A slim drive shaft turns and slides inside a square tube. Where its heaviest part sits, something must hold it near the middle, or it will whip.

Requirements:
- Square tube: 40 mm across the inside flats, aluminium.
- Shaft part: 38.5 mm in diameter; it must never touch the tube.
- Seat on it: groove 34 mm in diameter and 20.3 mm wide, with a 35.4 mm bead at one end.
- Relative motion: up to 780 rpm, with long strokes at every pick.
- Only guiding forces; the torque passes elsewhere.
- Removable without taking the shaft part off its bonded tube.
- 5 to 40 °C, no grease of its own; 40 a year.

Because the shaft turns inside a square, the guide has to be round and can touch only the four flats. I turn a ring from acetal, which slides dry on aluminium.

It is 39.5 mm outside, so it has 0.25 mm to each flat. The 34.2 mm bore adds 0.1 mm of float on the seat. The shaft part can then move at most 0.35 mm toward a flat, where it has 0.75 mm of room, so it never reaches the tube.

The ring is 20 mm long and free to turn in its groove. A 2 mm slit lets it spring over the bead, for which it opens about 4 mm. Over 30 °C the ring grows 0.13 mm in diameter, with or without the slit, and its 0.5 mm of play in the tube takes that up. Both outer edges are chamfered 1 mm to ride over marks in the tube.

The part in CadQuery (millimetres):

```python
"""Steady."""

import cadquery as cq

SLIT = 2  # of an acetal ring that is sprung into its groove
SQUARE = 44
SQUARE_WALL = 2
LOOSE = 0.1
HOLDER_JOURNAL = 34
STEADY_LENGTH = 20
STEADY_PLAY = 0.5


def slide_ring(outside, bore, length):
    return (
        cq.Workplane("XY")
        .circle(outside / 2)
        .extrude(length)
        .faces("|Z")
        .edges()
        .chamfer(1)
        .faces(">Z")
        .workplane()
        .hole(bore)
    )


def slit_ring(outside, bore, length):
    slit = cq.Workplane("XY").box(outside / 2 + 1, SLIT, length, centered=(False, True, False))
    return slide_ring(outside, bore, length).cut(slit)


result = slit_ring(SQUARE - 2 * SQUARE_WALL - STEADY_PLAY, HOLDER_JOURNAL + 2 * LOOSE, STEADY_LENGTH)
```
